- Holds the outer ring of an exoskeleton's hip bearing on a 6 mm side plate.
- Datum: the plate's outer face, z = 0, positive outward, on the hip axis.
- Plate: a 69 mm hole, and twelve M3 threads on a 78 mm circle.
- Bearing: crossed-roller, 50 x 66 x 8 mm, lying from z = 0.5 to 8.5. A flat ring on the same twelve screws clamps its outer ring from outside.
- A rotating boss of 54 mm passes through from the wearer's side. A gear turns below z = -7.
- A potentiometer body, 22 mm across, stands on the plate 57 mm from the axis.
- Worst load: 2200 N across the axis, 40 mm outside the bearing's middle.
- Ten a year, used outdoors.

2200 N on 40 mm tilts the bearing with 88 N m. Shared over twelve screws on a 78 mm circle, the most loaded one sees 4 x 88,000 / (12 x 78) = 376 N, modest for M3. 6061-T6 is therefore enough.

The part is round, so it is turned, and the bearing's seat is bored in the first chucking. The seat is 7.8 mm deep for an 8 mm bearing: the ring stands 0.2 mm proud, and the clamp bears on it and not on the housing.

A 62 mm shoulder supports the outer ring over 2 mm and clears the 54 mm boss by 4 mm all round. This shoulder sits in a 68.7 mm spigot, sunk 5 mm into the plate, which keeps the bearing low and stays clear of the gear. The flange is 86 mm across: it leaves 2.3 mm outside the screw holes and 3 mm to the potentiometer.

CAD program (build123d, mm):

```python
"""Hip housing."""

import math
from build123d import *

CLEAR = {3: 3.4, 4: 4.5, 5: 5.5, 6: 6.6}
LEAD_IN = 0.5
NIP = 0.2  # the bearing stands so much proud of its H7 seat, so that the flat ring clamps its outer ring
HIP = dict(d=86, bore=50, race=66, wide=8, spigot=5, circle=78, screws=12)  # crossed-roller bearing 50 x 66 x 8, 7.2 kN static: 2200 N on an overhang of 40 counts as 5.3 kN
RACE_TOP = 8.5
SPIGOT_OVER = 3
SPIGOT_PLAY = 0.3


def polar(r, angle):
    return r * math.cos(math.radians(angle)), r * math.sin(math.radians(angle))


def circle(d, count, start=0):
    """Evenly spaced places on a circle."""
    return [polar(d / 2, start + 360 * k / count) for k in range(count)]


def half_section(*points):
    """A turned outline through (diameter, z). A third number is a chamfer at that corner; ("R", radius) between two points is an arc."""
    corners = [p for p in points if p[0] != "R"]
    path = []
    for p in points:
        if p[0] == "R" or len(p) == 2:
            path.append(p if p[0] == "R" else Vector(p[0] / 2, p[1]))
            continue
        k, here = corners.index(p), Vector(p[0] / 2, p[1])
        path += [here + (Vector(q[0] / 2, q[1]) - here).normalized() * p[2] for q in (corners[k - 1], corners[(k + 1) % len(corners)])]
    with BuildSketch(Plane.XZ) as sketch:
        with BuildLine():
            last, radius = path[-1], None
            for p in path:
                if isinstance(p, tuple):
                    radius = p[1]
                    continue
                RadiusArc(last, p, radius) if radius else Line(last, p)
                last, radius = p, None
        make_face()
    return sketch.sketch


def top(z):
    return Plane.XY.offset(z)


def sink(face, spots, section):
    spots = [(x, -y) for x, y in spots] if face.z_dir.Z < -0.999 else spots
    tool = Solid.revolve(section.face(), 360, Axis.Z)
    with Locations(*[face.location * Pos(x, y) for x, y in spots]):
        add(tool, mode=Mode.SUBTRACT)


def hole(face, d, depth, spots=((0, 0),), lead_in=0, pilot=None):
    """Holes into a face. pilot: (diameter, further depth) of the drilling under a blind thread or reamed seat."""
    mouth = [(d + 2 * lead_in, 0), (d, -lead_in)] if lead_in else [(d, 0)]
    end = [(0, -depth)]
    if pilot:
        end = [(pilot[0], -depth), (pilot[0], -depth - pilot[1]), (0, -depth - pilot[1] - pilot[0] / 2 * math.tan(math.radians(20)))]
    sink(face, spots, half_section((0, 0), *mouth, (d, -depth), *end))


disc = HIP

shoulder, spigot, seat, face = disc["race"] - 4, disc["race"] + SPIGOT_OVER - SPIGOT_PLAY, RACE_TOP - disc["wide"], RACE_TOP - NIP
with BuildPart() as piece:
    revolve(half_section((shoulder, -disc["spigot"]), (spigot, -disc["spigot"], LEAD_IN), (spigot, 0), (disc["d"], 0, LEAD_IN), (disc["d"], face, LEAD_IN), (disc["race"], face, LEAD_IN), (disc["race"], seat), (shoulder, seat)))
    hole(top(face), CLEAR[3], face, circle(disc["circle"], disc["screws"]))

result = piece.part
```
